Four silicone balls carry a drone's camera gimbal, and this plate holds their upper ends. Measure from the pan axis and the top of the balls. The balls stand on a radius of 32 mm at 45°, 135°, 225° and 315°; each has a neck 6.5 mm across for a 1.5 mm panel, then a button 9 mm across and 1 mm thick. On two buttons rests a cap 8 mm across and 3.5 mm high. A bracket's flat sole lies 6.5 mm up, with M2 screws at (0, -16) and (±15, 15). On the axis a motor cap 17.5 mm across passes through and moves 3 mm to any side. The gimbal pulls 7.4 N in a hard landing. Yearly need: 100.

The dampers want a 1.5 mm panel at the bottom, while the bracket sits 6.5 mm higher. I mill both levels from one piece of 6061-T6; a bent sheet would need added bosses for the threads.

Each damper gets a cup, 14 mm outside and 11 mm inside, with a 1.5 mm floor and a 6.5 mm hole. Button and pin cap together rise to 6 mm, so they stay 0.5 mm below the bracket.

A 3 mm frame joins the cups at the top, thick enough for the M2 threads. Its ring has a 24 mm bore, 0.25 mm more all round than the moving motor cap needs. The arms are 7 mm wide; a quarter of 7.4 N at 16.5 mm gives only 3 MPa. The rear threads lie on these arms, and the front one has a small lobe. Frame and cups are cut from below, and the hollows from above.

The model, in CadQuery:

```python
"""Upper damper plate."""

import math
import cadquery as cq

DAMPER_R = 32
DAMPER_ANGLES = (45, 135, 225, 315)
NECK_D = 6.5
SHEET_T = 1.5
CUP_D, CUP_BORE, CUP_H, UPPER_T, UPPER_RING, UPPER_ARM_W = 14, 11, 6.5, 3, (24, 31), 7
UPPER_SCREWS = [(0, -16), (15, 15), (-15, 15)]


def polar(r, angle):
    return r * math.cos(math.radians(angle)), r * math.sin(math.radians(angle))


DAMPERS = [polar(DAMPER_R, angle) for angle in DAMPER_ANGLES]


def make_upper_damper_plate():
    base = cq.Workplane("XY", origin=(0, 0, CUP_H - UPPER_T))
    frame = base.circle(UPPER_RING[1] / 2).extrude(UPPER_T)
    for angle in DAMPER_ANGLES[:2]:
        arm = (
            base.transformed(rotate=(0, 0, angle))
            .rect(2 * DAMPER_R, UPPER_ARM_W)
            .extrude(UPPER_T)
        )
        frame = frame.union(arm)
    frame = frame.union(base.pushPoints(UPPER_SCREWS[:1]).circle(3.2).extrude(UPPER_T))
    frame = (
        frame.edges("|Z")
        .filter(lambda e: math.hypot(e.Center().x, e.Center().y) < DAMPER_R - CUP_D)
        .fillet(2.2)
    )

    cups = cq.Workplane("XY").pushPoints(DAMPERS).circle(CUP_D / 2).extrude(CUP_H)
    return (
        frame.union(cups)
        .faces(">Z")
        .workplane(origin=(0, 0, 0))
        .pushPoints([(0, 0)])
        .hole(UPPER_RING[0])
        .pushPoints(UPPER_SCREWS)
        .hole(2)
        .pushPoints(DAMPERS)
        .cboreHole(NECK_D, CUP_BORE, CUP_H - SHEET_T)
    )


result = make_upper_damper_plate()
```
